- Keeps the coils' end turns off the front of a motor's stator stack and in place. Datum: the stack's front face, z = 0.
- Stack: bore 23 mm; six teeth 6.5 mm wide, every 60° from 15°, between radii of 12.5 and 20.5 mm; slot mouths 2.4 mm; the slots' bottoms run flat from each tooth, square to it and 20.5 mm from the axis, and are round only midway between two teeth, at a radius of 22.5 mm.
- Locating holes in the stack: three of 2 mm on a 45 mm circle, at 75°, 195° and 315°.
- M3 tie screws pass on a 47 mm circle at 15°, 135° and 255°, in notches 3.4 mm wide.
- Each tooth gets 75 turns of 0.56 mm wire, 0.62 over the enamel, wound under tension. The slots have a 0.3 mm lining.
- A 22 mm rotor turns inside, up to z = 1.8.
- Metal faces it at z = 6.9; the room is 53 mm across, and 51.2 mm from z = 4.9.
- Winding heat up to 130 °C.
- 1,500 a year.

The wire pulls hard round each tooth end while hot metal lies underneath, so I mould this in PA6 with 30% glass.

A 1 mm plate follows the stack's outline, 0.3 mm wider round the slots to match the lining, which makes each tooth 7.1 mm wide. The edges the wire bends over have a 0.7 mm radius to spare the enamel.

Two guards on each tooth, 10 mm wide and 1 mm thick at the foot, stand 7.4 mm apart. That fits 11 turns in a layer, so 75 turns need seven layers, 4.3 mm high. The guards are 4.9 mm high and end 1 mm short of the metal ahead. They taper by 1° to leave the mould.

The plate's 23.5 mm bore clears the rotor, and its 51 mm outside fits the room. Three pegs, 1.8 mm across and 2 long, drop into the stack's holes and locate it for winding.

The part in FreeCAD (millimetres):

```python
"""Front insulator. Lies on the stack at z = 0, located by three pegs; two guards on each tooth keep the end turns in."""

import math

import FreeCAD as App
import Part
from FreeCAD import Vector

BODY_D = 56
SCREW_HOLE = 3.4
TIE_CIRCLE = 47
DRAFT = 1
ROTOR_D = 22
AIR_GAP = 0.5
SLOTS = 6
TOOTH_W = 6.5
SLOT_MOUTH = 2.4
SHOE, YOKE, SLOT_R = 12.5, 20.5, 22.5  # from the axis to a tooth's two ends, and to a slot's round bottom
TOOTH_ANGLES = [15 + 360 / SLOTS * i for i in range(SLOTS)]
TIE_ANGLES, POST_ANGLES = TOOTH_ANGLES[::2], TOOTH_ANGLES[1::2]
LINING = 0.3  # room for the epoxy coat in the slots
INSULATOR_D, INSULATOR_T, GUARD_W, CROWN = 51, 1, 10, 0.7  # the wire bends over edges of radius CROWN
COIL_BUILD = 4.9
POST_CIRCLE = 45
PEG_D = 1.8
PEG_L = 2


def around(circle, angles, z=0):
    """Places on a circle, each with its x pointing outward."""
    return [
        App.Placement(Vector(), App.Rotation(Vector(0, 0, 1), a)) * App.Placement(Vector(circle / 2, 0, z), App.Rotation())
        for a in angles
    ]


def copies(shape, places):
    return [shape.transformed(place.toMatrix()) for place in places]


def rectangle(length, width, z=0):
    """Wire centred on the z axis."""
    x, y = length / 2, width / 2
    return Part.makePolygon([Vector(-x, -y, z), Vector(x, -y, z), Vector(x, y, z), Vector(-x, y, z), Vector(-x, -y, z)])


def disc(radius, seam=0):
    """Round face whose edge starts at the angle seam."""
    return Part.Face(Part.Wire(Part.makeCircle(radius))).rotated(Vector(), Vector(0, 0, 1), seam)


def lamination(d, bore, lining):
    """Yoke, teeth and shoes, with lining added round the slots, and notches for the tie screws."""
    slot_angles = [a + 180 / SLOTS for a in TOOTH_ANGLES]

    def polygon(flat):
        """Face with a flat across each tooth, at the distance flat from the axis."""
        corners = [place.Base for place in around(2 * flat / math.cos(math.pi / SLOTS), slot_angles)]
        return Part.Face(Part.makePolygon(corners + corners[:1]))

    room = polygon(YOKE - lining).common(disc(SLOT_R - lining))
    teeth = copies(Part.Face(rectangle(YOKE - SHOE + 1, TOOTH_W + 2 * lining)), around(SHOE + YOKE, TOOTH_ANGLES))
    windings = room.cut([polygon(SHOE + lining)] + teeth)
    mouths = copies(Part.Face(rectangle(YOKE - SHOE, SLOT_MOUTH)), around(2 * SHOE, slot_angles))
    # both circles start where a notch or a mouth cuts them away
    sheet = disc(d / 2, TIE_ANGLES[0]).cut(
        [windings, disc(bore / 2, slot_angles[0])] + mouths + tie_notches(SCREW_HOLE)
    )
    return sheet.Faces[0]


def tie_notches(width):
    c, r = (BODY_D - TIE_CIRCLE) / 2, width / 2
    notch = Part.Wire([
        Part.LineSegment(Vector(-c, -r, 0), Vector(c, -r, 0)).toShape(),
        Part.Arc(Vector(c, -r, 0), Vector(c + r, 0, 0), Vector(c, r, 0)).toShape(),
        Part.LineSegment(Vector(c, r, 0), Vector(-c, r, 0)).toShape(),
        Part.Arc(Vector(-c, r, 0), Vector(-c - r, 0, 0), Vector(-c, -r, 0)).toShape(),
    ])
    return copies(Part.Face(notch), around(BODY_D, TIE_ANGLES))


outline = lamination(INSULATOR_D, ROTOR_D + 3 * AIR_GAP, LINING)
insulator = outline.extrude(Vector(0, 0, INSULATOR_T))
flanks = [
    e for e in insulator.Edges
    if abs(e.CenterOfMass.z - INSULATOR_T) < 0.001 and abs(e.Length - (YOKE - SHOE - 2 * LINING)) < 0.001
]
insulator = insulator.makeFillet(CROWN, flanks)

inset = 2 * COIL_BUILD * math.tan(math.radians(DRAFT))
guard = Part.makeLoft(
    [rectangle(INSULATOR_T, GUARD_W), rectangle(INSULATOR_T - inset, GUARD_W - inset, COIL_BUILD)], True, True
)
guards = []
for circle in (2 * (SHOE + LINING) - INSULATOR_T, 2 * (YOKE - LINING) + INSULATOR_T):
    guards += copies(guard, around(circle, TOOTH_ANGLES, INSULATOR_T))
pegs = copies(Part.makeCylinder(PEG_D / 2, PEG_L), around(POST_CIRCLE, POST_ANGLES, -PEG_L))

result = insulator.multiFuse(guards + pegs).removeSplitter()
Part.show(result)
```
